A 50 kg robot for wet floors needs one plate, 600 a year, joining casters, drive units and frame inside a cover of 196.8 mm inner radius; one caster, trailing 16 mm, may take 250 N. From the centre (x across, y rearward, mm) it meets M6 posts (±122, ±118), suspension rods with 8.96 mm pilots (±106, ±45), casters (±88, ±113) with M5 holes on a 38 mm square, M4 skirt screws at radius 181.5, 19, 52, 128 and 161 degrees either side of the front, M4 racks (±32, ±143), contact block (±30, 168) and camera (±24, −168), M5 straps (±76, ±52), an M3 relay (−64, −160.8; −97.5, −142.9) and 10 mm grommets (132.6, −99.9; −132.6, 99.9). Through its level, moving 10 mm up and down, pass 160 × 45 mm wheels at x = ±153, axle clamps 32 wide and 46 long at ±106, and motor leads bending upward as far in as ±70.

Everything meets this plate in one plane, so it stays flat: 5 mm mild steel, laser cut, then tapped, reamed and powder coated against wet floors. Threads and reamed holes are plugged for the coating: at 0.06 mm or more on each side it would close the 0.04 mm of play round the rods' pilots. At 600 a year a stamping tool wouldn't pay for an outline this large.

With its trail, a caster's load can stand 50 mm inboard of the post. At 250 N that bends the plate with 12.5 N m; over some 50 mm of width the stress is 12,500 / (50 × 5² / 6) = 60 MPa, far below yield. The thickness also gives the M5 caster screws one diameter of thread.

The disc has a radius of 194 mm. Each wheel bay starts at x = 125 and runs to y = ±88, which leaves 5.5 mm beside the tyre and 8 mm at its ends. A 54 mm wide opening clears the axle clamp by 4 mm at each end, and a 24 mm notch reaches in to x = 68 for the lead. Inner corners have 5 mm radii. The rods' pilots stand in reamed 9 mm holes.

The model, in CadQuery:

```python
"""Base plate."""

from math import cos, radians, sin
import cadquery as cq

SHEET = 2  # bent brackets
CLEAR = {3: 3.4, 4: 4.5, 5: 5.5, 6: 6.6}  # ISO 273 medium clearance holes


def at_bearing(radius, bearing, y0=0):
    return (radius * sin(radians(bearing)), y0 - radius * cos(radians(bearing)))


def both_sides(*points):
    return [(side * x, y) for x, y in points for side in (1, -1)]


def shifted(points, origin):
    return [(x + origin[0], y + origin[1]) for x, y in points]


def four_corners(x, y):
    return both_sides((x, -y), (x, y))


def round_about(radius, *bearings, y0=0):
    return both_sides(*(at_bearing(radius, b, y0) for b in bearings))


CHASSIS_Z, CHASSIS_R, CHASSIS_T = 66, 194, 5
CHASSIS_TOP = CHASSIS_Z + CHASSIS_T
POSTS = four_corners(122, 118)
SKIRT_SCREWS = round_about(181.5, 19, 52, 128, 161)
WHEEL_BAY_X, WHEEL_BAY_Y = 125, 88
LEAD_NOTCH_X, LEAD_NOTCH_W = 68, 24  # the motor lead's bend sinks into this notch of the base plate as the wheel drops
ROD_X = 106
ROD_Y = 45
RODS = four_corners(ROD_X, ROD_Y)
PILOT_HOLE = 9
CARRIER_W = 32
AXLE_CAP_L = 46
CASTERS, CASTER_HOLES = four_corners(88, 113), four_corners(19, 19)
BATTERY_L = 220
PAD_T = 3
PAD_SQUEEZE = 1
BATTERY_Y = (PAD_T - PAD_SQUEEZE) / 2
STRAP_Y = 52
STRAP_SCREW = 76
RACK_Y = BATTERY_L / 2 + BATTERY_Y  # the two electronics racks are the battery's end stops
CAMERA_Y = -156
BLOCK_SCREWS = both_sides((30, 168))
RELAY_BEARING = -28
RELAY_R = 172
RELAY_HOLES = both_sides((19, 0))
RELAY = cq.Location((0, 0, 0), (0, 0, 1), RELAY_BEARING) * cq.Location((0, -RELAY_R, CHASSIS_TOP))
RELAY_SCREWS = [(RELAY * cq.Location((x, y, 0))).toTuple()[0][:2] for x, y in RELAY_HOLES]
LIGHT_BEARINGS, LIGHT_HOLE = (53, 233), 10
LIGHT_LEADS = [at_bearing(166, b) for b in LIGHT_BEARINGS]
RACK = (150, 104, 96, 40, both_sides((32, 32)))
CAMERA_BRACKET = (70, 55, 70, 22, both_sides((24, 14)))


def foot_screws(bracket, y, way):
    """Where a bracket's foot is screwed down, if its wall's back is at y and its foot points that way."""
    return [(x, y + way * v) for x, v in bracket[4]]


CASTER_SCREWS = [p for caster in CASTERS for p in shifted(CASTER_HOLES, caster)]
STRAP_SCREWS = four_corners(STRAP_SCREW, STRAP_Y)
RACK_SCREWS = {way: foot_screws(RACK, way * RACK_Y, way) for way in (-1, 1)}
CAMERA_SCREWS = foot_screws(CAMERA_BRACKET, CAMERA_Y + SHEET, -1)


def holes(*groups):
    """A sketch of round holes, from (diameter, places) pairs. Tapped holes have the thread's own diameter."""
    sketch = cq.Sketch()
    for diameter, places in groups:
        sketch = sketch.push(places).circle(diameter / 2).reset()
    return sketch


outline = (
    cq.Workplane("XY")
    .circle(CHASSIS_R)
    .extrude(CHASSIS_T)
    .pushPoints(both_sides((WHEEL_BAY_X + 50, 0)))
    .rect(100, 2 * WHEEL_BAY_Y)
    .cutBlind(CHASSIS_T)
    .pushPoints(both_sides((ROD_X + 5, 0)))
    .rect(CARRIER_W + 24, AXLE_CAP_L + 8)
    .cutBlind(CHASSIS_T)
    .pushPoints(both_sides((ROD_X, 0)))
    .rect(2 * (ROD_X - LEAD_NOTCH_X), LEAD_NOTCH_W)
    .cutBlind(CHASSIS_T)
    .edges("|Z")
    .fillet(5)
)

plate = outline.cut(
    cq.Workplane("XY")
    .placeSketch(
        holes((CLEAR[6], POSTS), (PILOT_HOLE, RODS), (5, CASTER_SCREWS), (4, SKIRT_SCREWS + RACK_SCREWS[1] + RACK_SCREWS[-1] + BLOCK_SCREWS),
              (3, RELAY_SCREWS), (LIGHT_HOLE, LIGHT_LEADS), (CLEAR[5], STRAP_SCREWS), (CLEAR[4], CAMERA_SCREWS))
    )
    .extrude(CHASSIS_T)
)

result = plate
```
